Work on a milling machine turns by hand on this sliding point, which a knob feeds in and out of a block. Distances are in mm behind the block's front face unless noted.

- Bore: 15.875 H7, straight through.
- Point: 60 degrees, for DIN 332 centre holes. It stands 28 ahead of the face when back and at least 53 ahead when out.
- Feed screw: M8 x 1.25 left-hand, on the axis, entering from the rear. Its tip stays at 29.3. The knob's journal blocks the bore from 66.3 on.
- A fixed dog, 4 in diameter, enters radially at 7. Its depth is adjustable. It must stop this part from turning and limit its travel.
- Load at the point, fully out: 300 N across, 500 N along.
- The point must not wear. It is greased, and the work turns under 10 rpm.
- 2,000 a year.

The tip has to be hard, but a hard thread at the rear would be brittle. I turn it from 100Cr6 and induction-harden only the point, to 56 to 62 HRC, then grind shank and cone. The shank is 15.855 mm, for 0.02 mm of play.

At 93 mm long, its rear face stops 1.3 mm short of the journal when back. When out, it still overlaps the screw by 10.3 mm. The screw reaches 35.7 mm in at the back position, so the thread is 38 mm deep in a 44 mm hole.

The keyway is 4.1 mm wide and 29.4 mm long. Its round ends meet the dog after 25.4 mm of travel. It is only 2 mm deep because it overlaps the thread, and 1.9 mm of wall remains there. Bending where the shank leaves the bore is 300 × 53.4 N mm, at most about 50 MPa through keyway and hole.

The part in build123d (millimetres):

```python
"""Centre. Z runs from its rear face to the point.

The X values are places along the block, counted rearward from a cross bolt 43.5 behind its front face (NOSE_X).
"""

from math import radians, tan
from build123d import *

NOSE_X = -43.5
BORE = 5 / 8 * IN  # reamed H7
BORE_PLAY = 0.02
SCREWS_X = NOSE_X + 7
GUIDE_DOG = 4
DOG_SIDE_PLAY = 0.1
POINT_OUT = 32
POINT_ANGLE = 60  # for DIN 332 centre holes
POINT_LAND = 0.6
CENTRE_L, TRAVEL, TRAVEL_BACK = 93, 25.4, 4
KEYWAY_DEPTH = 2
FEED, FEED_THREAD_L, FEED_HOLE_L = 8, 38, 44  # left-hand, so that a clockwise turn advances the point
CHAMFER = 0.8
TAP_DRILL = {5: 4.2, 6: 5, 8: 6.8}
POINT_X = NOSE_X - POINT_OUT
SHANK_D = BORE - BORE_PLAY
POINT_L = (SHANK_D - POINT_LAND) / 2 / tan(radians(POINT_ANGLE / 2))
KEYWAY_W, KEYWAY_L = GUIDE_DOG + DOG_SIDE_PLAY, TRAVEL + GUIDE_DOG
KEYWAY_Z = POINT_X + CENTRE_L - SCREWS_X + TRAVEL_BACK - TRAVEL / 2
KEYWAY_FLOOR = SHANK_D / 2 - KEYWAY_DEPTH
UP = (Align.CENTER, Align.CENTER, Align.MIN)

with BuildPart() as centre:
    with BuildSketch(Plane.XZ):
        Polygon((0, 0), (SHANK_D / 2, 0), (SHANK_D / 2, CENTRE_L - POINT_L),
                (POINT_LAND / 2, CENTRE_L), (0, CENTRE_L), align=None)
    revolve(axis=Axis.Z)
    chamfer(centre.edges().sort_by(Axis.Z)[0], CHAMFER)
    Cylinder(FEED / 2, FEED_THREAD_L, align=UP, mode=Mode.SUBTRACT)
    Cylinder(TAP_DRILL[FEED] / 2, FEED_HOLE_L, align=UP, mode=Mode.SUBTRACT)
    with BuildSketch(Plane.XZ.offset(KEYWAY_FLOOR)), Locations((0, KEYWAY_Z)):  # its ends stop the travel
        SlotOverall(KEYWAY_L, KEYWAY_W, rotation=90)
    extrude(amount=SHANK_D, mode=Mode.SUBTRACT)

result = centre.part
```
